- Closes the front of a hydraulic cylinder round its rod, keeps oil in and sea water out, and lets return oil through to the rod side. Needed: 20 a year.
- Positions run rearward from the housing's front shoulder.
- Housing: 49 mm bore to 17; ring-shaped oil recess, 56 mm across, from 17 to 68; M48 x 1.5 thread from 68; floor at 84, with a 40 mm rod passage beyond.
- Rod: 34.94 mm, sliding 100 mm. Its wider head comes back to 6 mm ahead of the shoulder.
- Carries a bush 39 mm outside and 30 long, a U-cup and a wiper for 35 x 43 housings, and a 3 mm O-ring with a 1.4 mm backup ring.
- Oil: 207 bar, 10 L/min, arriving in the recess at any angle.
- Goes in from the front, through a 51 mm opening.

Oil pushes the gland forward over the ring between 49 and 35 mm: 924 mm² x 20.7 = 19 kN. The M48 thread at the tail holds that.

The O-ring groove sits ahead of the recess, at 10 to 15.5 mm, so the thread lies in oil and not in the sea. The wiper is at 4 mm, the U-cup at 19, and the bush behind them at 29 to 59, where oil wets it.

Return oil needs a way in behind the bush. A neck turned to 45.5 mm has two 6 mm cross holes at 64 mm. Together they give 57 mm², so 10 L/min passes at about 3 m/s. The recess runs all round, so the holes may stop at any angle.

It is turned from 316, which stands the sea at its front face. Every seat and groove is cut in one chucking to keep them concentric. A cross slot 6 wide and 3 deep takes a tube key.

The model, in CadQuery:

```python
"""Gland. Seal cartridge, screwed into the nose until its tail bottoms. Return oil runs along its outside and in through its neck."""

import cadquery as cq

ROD_D = 35
LEAD_IN = 0.5
CHAMFER = 1
SPIGOT_PLAY = 0.06
ROD_WAY_D = 40
GLAND_THREAD = 48
GLAND_THREAD_X = 68
GLAND_D, GLAND_L, GLAND_BORE = 49, 84, 35.3
GLAND_MOUTH_D = 39
GLAND_RING_X = 10
GLAND_NECK_D, GLAND_NECK_L = 45.5, 8
OIL_HOLE_D, OIL_HOLE_X = 6, GLAND_THREAD_X - GLAND_NECK_L / 2  # through the neck, from the gallery to the rod side
ROD_GROOVE_D = 43  # ISO 5597 housing, 35 x 43
WIPER_X, WIPER_W = 4, 4
CUP_X, CUP_W = 19, 6.3
KEY_SLOT_W, KEY_SLOT_H = 6, 3
BUSH_D = 39
BUSH_L = 30
BUSH_X = 29
RING_GROOVE_W = 5.5
RING_GROOVE_H = 2.3


def groove(x, width, d_from, d_to):
    """Section of a ring groove, for a half section in XY."""
    return [(x, d_from / 2), (x + width, d_from / 2), (x + width, d_to / 2), (x, d_to / 2)]


def turned(points):
    """Half section in XY, revolved about X."""
    return cq.Workplane("XY").polyline(points).close().revolve(360, (0, 0, 0), (1, 0, 0))


thread, spigot, bush_end = GLAND_THREAD / 2, (GLAND_D - SPIGOT_PLAY) / 2, BUSH_X + BUSH_L
gland = turned([
    (0, GLAND_MOUTH_D / 2 + LEAD_IN), (LEAD_IN, GLAND_MOUTH_D / 2), (WIPER_X + WIPER_W, GLAND_MOUTH_D / 2),
    (WIPER_X + WIPER_W, GLAND_BORE / 2), (BUSH_X, GLAND_BORE / 2), (BUSH_X, BUSH_D / 2), (bush_end, BUSH_D / 2),
    (bush_end + CHAMFER, ROD_WAY_D / 2), (GLAND_L, ROD_WAY_D / 2), (GLAND_L, thread - CHAMFER), (GLAND_L - CHAMFER, thread),
    (CUP_X + CHAMFER, thread), (CUP_X, spigot), (LEAD_IN, spigot), (0, spigot - LEAD_IN),
])
for x, width, d_from, d_to in ((WIPER_X, WIPER_W, ROD_D, ROD_GROOVE_D), (CUP_X, CUP_W, ROD_D, ROD_GROOVE_D),
                               (GLAND_RING_X, RING_GROOVE_W, GLAND_D - 2 * RING_GROOVE_H, GLAND_D),
                               (GLAND_THREAD_X - GLAND_NECK_L, GLAND_NECK_L, GLAND_NECK_D, GLAND_D)):
    gland = gland.cut(turned(groove(x, width, d_from, d_to)))

gland = gland.cut(cq.Workplane("XY").center(OIL_HOLE_X, 0).circle(OIL_HOLE_D / 2).extrude(GLAND_D, both=True))
# Cross slot for a tube key
gland = gland.cut(cq.Workplane("XY").box(2 * KEY_SLOT_H, 2 * GLAND_D, KEY_SLOT_W))

result = gland
```
